Wanted: the bearing between a steel ball and its steel cup, in a car's stabilizer link that is greased once for life. Heights are from the ball's centre.

- The ball is 22 mm, ground. Its sphere ends 39 degrees from the stud's axis at the neck, and 35 degrees from it at the flat lower end. The stud tilts 20 degrees every way and spins.
- The cup's bore is 25 mm. At -6 mm it turns into a 45 degree cone, down to a floor at -11 mm. A steel rim, rolled in last, closes over this part at 10.8 mm and leaves a 21.2 mm opening.
- Loads: 2.5 kN sideways, reversing; 2 kN pulling the ball out.
- No play at room temperature, and 1 to 3 Nm of friction.
- -40 to +80 °C.
- The maker's moulds release at most 0.25 mm of undercut a side in a stiff material. It needs 200,000 a year.

Acetal slides well on greased steel and moulds cheaply at this volume. The wall is 1.5 mm at the equator, and sideways the seat sees 2500 / 255 = 10 MPa.

To hold the ball it reaches 30 degrees past the equator, which is 1.5 mm of undercut a side. No mould here releases that. So the upper part is six lips, moulded 18 degrees open, which leaves about 0.25 mm, right at the limit. The cup's bore shuts them. They bend over a band 4 mm each side of the equator, and the 1 mm slits run to 4.5 mm below the equator, so the strain is spread.

It is moulded 0.15 mm oversize, then warmed in the closed joint until it beds in. About 0.01 mm of squeeze stays on the ball's and the bore's diameters, and the part is drawn so.

The foot stands on the cup's cone. The middle is open as a grease chamber, and six grooves, 0.3 mm deep, lead up from it in line with the slits.

CAD program (OpenSCAD, mm):

```openscad
// Seat.

$fn = 96;

CUP_D = 32;
BASE_Z = -13;
GROOVE_Z = 6.5;
GROOVE_W = 3;
FLANGE_H = 0.8;
BORE_D = 25;
FLOOR_T = 2;  // under the ball's end; the load goes into the thick cone round it
FLOOR_CHAMFER = 5;
RIM_R = 0.5;  // inside the rolled rim
RIM_LEAD = 0.3;  // leads the seat into the bore
MOUTH_D = 21.2;  // less than the ball
FLOOR_Z = BASE_Z + FLOOR_T;
FLANGE_Z = GROOVE_Z + GROOVE_W;
FLANGE_TOP = FLANGE_Z + FLANGE_H;
RIM_Z = FLANGE_TOP + RIM_R;
BALL_D = 22;
PRELOAD = 0.01;  // squeeze left on the diameters of ball and bore once the seat has bedded in
WRAP = 30;  // degrees past the ball's equator
CUP_WRAP = 38;  // degrees under it, down to the grease chamber
FOOT_W = 1.5;
LIPS = 6;
SLIT_W = 1;
FLEX_H = 4;  // each side of the equator: the lips bend evenly over this band, and the slits run through it
GREASE_R = 1.5;
GREASE_DEPTH = 0.3;
BEARING_D = BALL_D - PRELOAD;
SEAT_D = BORE_D + PRELOAD;

ball = BEARING_D / 2;
outer = SEAT_D / 2;
wall_z = FLOOR_Z + FLOOR_CHAMFER;
chamber = ball * cos(CUP_WRAP);
foot_z = wall_z - (outer - chamber - FOOT_W);
gap = SLIT_W / 2;
eps = 0.01;

// a slit cup round the ball
module cup() {
    rotate_extrude()
        polygon(concat(
            [[chamber, foot_z]],
            [for (a = [-CUP_WRAP : 2 : WRAP]) ball * [cos(a), sin(a)]],
            [[MOUTH_D / 2 + RIM_LEAD, RIM_Z]],
            [for (a = [90 : -5 : 0])
                [outer - RIM_R + RIM_R * cos(a), RIM_Z - RIM_R + RIM_R * sin(a)]],
            [[outer, wall_z], [chamber + FOOT_W, foot_z]]
        ));
}

module slit() {
    rotate([90, 0, 0])
        linear_extrude(2 * CUP_D, center = true) {
            translate([-gap, -FLEX_H])
                square([SLIT_W, RIM_Z + FLEX_H + eps]);
            translate([0, -FLEX_H])
                circle(gap);
        }
}

// grease grooves, from the slits to the chamber
module groove() {
    rotate([0, 90, 0])
        rotate_extrude()
            translate([ball + GREASE_DEPTH - GREASE_R, 0])
                intersection() {
                    circle(GREASE_R);
                    // only the outer half reaches the seat
                    translate([0, -GREASE_R - eps])
                        square([GREASE_R + eps, 2 * (GREASE_R + eps)]);
                }
}

difference() {
    cup();
    for (k = [0 : LIPS / 2 - 1])  // each slit and groove runs right across
        rotate([0, 0, 360 * k / LIPS]) {
            slit();
            groove();
        }
}
```
